On top of an outrunner motor, this part joins the shaft, the magnet ring and the propeller, and turns at up to 11,250 rpm with 1.5 N m at peak. Heights are from the motor's underside: the steel ring, 49 mm outside and 45.4 mm in the bore, ends at 26 mm; fourteen magnets, 7.5 mm wide, are to be bonded inside it at even spacing from 9.5 to 23.5 mm; the shaft has a 7.03 mm seat above a collar at 27.5 mm; the propeller's 22 mm hub is clamped down at 32.5 mm; and the fixed stator, 42 mm across, has coils that reach up to 26.7 mm and need cooling air. The yearly number is 12,000.

Magnets bonded by eye would sit unevenly, so the bell does the spacing. Its spigot enters the steel ring and ends in a comb of fourteen slots, 7.6 mm wide and 2 mm deep. Each magnet slides up into a slot until it meets the roof at 23.5 mm, which sets its height too.

The spigot and the shaft's bore are turned in one chucking, because the ring must run true to the shaft. The 7 mm bore gives a 0.03 mm press, and the bell stops on the collar. Inside, the spigot clears the stator by 0.4 mm, and the floor at 27.5 mm clears the coils by 0.8.

The hub is 5 mm high, with a flat 18.8 mm across under the propeller. Six vents between spokes 4 mm wide let air through the coils. I use 7075 aluminium for low turning mass, and mask the bore when it is anodised.

The part in build123d (millimetres):

```python
"""Bell. Its spigot is a comb, which spaces the magnets and sets their height."""

import math
from build123d import *

MOTOR_D, MOTOR_H = 49, 32.5
STATOR_H = 14
STATOR_Z = 9.5
RING_Z = (5.5, 26)
RING_BORE = 45.4  # leaves 1.8 of iron behind the magnets
POLES = 14
MAGNET_W = 7.5
MAGNET_PLAY = 0.1
COMB_H = 2
GLUE = 0.04
MAGNET_TOP = STATOR_Z + STATOR_H
BELL_SPIGOT_Z, BELL_ROOM_D, BELL_FLOOR, BELL_HUB_D, BELL_BROW = MAGNET_TOP - COMB_H, 42.8, 27.5, 20, (22.5, 30, 28.5)
VENTS, VENT_R, VENT_SPOKE, VENT_CORNER = 6, (10.8, 20.6), 4, 2
BELL_BORE = 7


def rounded(points, radius=0):
    """The face of a polygon; a corner (x, y, r) has a radius of its own."""
    corners, anticlockwise = [], sum(a[0] * b[1] - a[1] * b[0] for a, b in zip(points, points[1:] + points[:1])) > 0
    points = points if anticlockwise else points[::-1]
    for before, at, after in zip(points[-1:] + points, points, points[1:] + points[:1]):
        p, r = Vector(at[:2]), at[2] if len(at) > 2 else radius
        a, b = (Vector(before[:2]) - p).normalized(), (Vector(after[:2]) - p).normalized()
        half = math.radians(a.get_angle(b)) / 2
        leg = r / math.tan(half)
        corners.append([p + a * leg, p + (a + b).normalized() * (r / math.sin(half) - r), p + b * leg] if leg > 1e-6 else [p])
    edges = []
    for this, following in zip(corners, corners[1:] + corners[:1]):
        if len(this) == 3:
            edges.append(Edge.make_three_point_arc(*this))
        if (following[0] - this[-1]).length > 1e-6:
            edges.append(Edge.make_line(this[-1], following[0]))
    face = Face(Wire(edges))
    return face if face.normal_at().Z > 0 else -face


def turned(profile):
    """The half section (radius, z) of a round piece, ready to revolve."""
    return Plane.XZ * rounded(profile)


SPIGOT_D = RING_BORE - GLUE
BELL_OUTSIDE = [(SPIGOT_D / 2 - 0.3, BELL_SPIGOT_Z), (SPIGOT_D / 2, BELL_SPIGOT_Z + 0.3), (SPIGOT_D / 2, RING_Z[1]), (MOTOR_D / 2, RING_Z[1]),
                (MOTOR_D / 2, BELL_BROW[2]), BELL_BROW[:2], (BELL_HUB_D / 2, MOTOR_H - 0.6), (BELL_HUB_D / 2 - 0.6, MOTOR_H)]
BELL_INSIDE = [(BELL_BORE / 2, MOTOR_H), (BELL_BORE / 2, BELL_FLOOR + 0.3), (BELL_BORE / 2 + 0.3, BELL_FLOOR), (BELL_ROOM_D / 2, BELL_FLOOR), (BELL_ROOM_D / 2, BELL_SPIGOT_Z)]


def bell_vent():
    """One window between two spokes, about +x."""
    apex = VENT_SPOKE / 2 / math.sin(math.pi / VENTS)
    half = MOTOR_D * math.tan(math.pi / VENTS)
    with BuildSketch() as vent:
        Circle(VENT_R[1])
        Circle(VENT_R[0], mode=Mode.SUBTRACT)
        Polygon((apex, 0), (apex + MOTOR_D, -half), (apex + MOTOR_D, half), align=None, mode=Mode.INTERSECT)
        fillet(vertices(), VENT_CORNER)
    return vent.sketch


vent = bell_vent()
with BuildPart() as bell:
    revolve(turned(BELL_OUTSIDE + BELL_INSIDE), Axis.Z)
    with BuildSketch(Plane.XY.offset(BELL_FLOOR)):
        with PolarLocations(0, VENTS):
            add(vent)
    extrude(amount=MOTOR_H - BELL_FLOOR, mode=Mode.SUBTRACT)
    with BuildSketch(Plane.XY.offset(BELL_SPIGOT_Z)):
        with PolarLocations(SPIGOT_D / 2, POLES):
            Rectangle(SPIGOT_D - BELL_ROOM_D + 1, MAGNET_W + MAGNET_PLAY)
    extrude(amount=COMB_H, mode=Mode.SUBTRACT)

result = bell.part
```
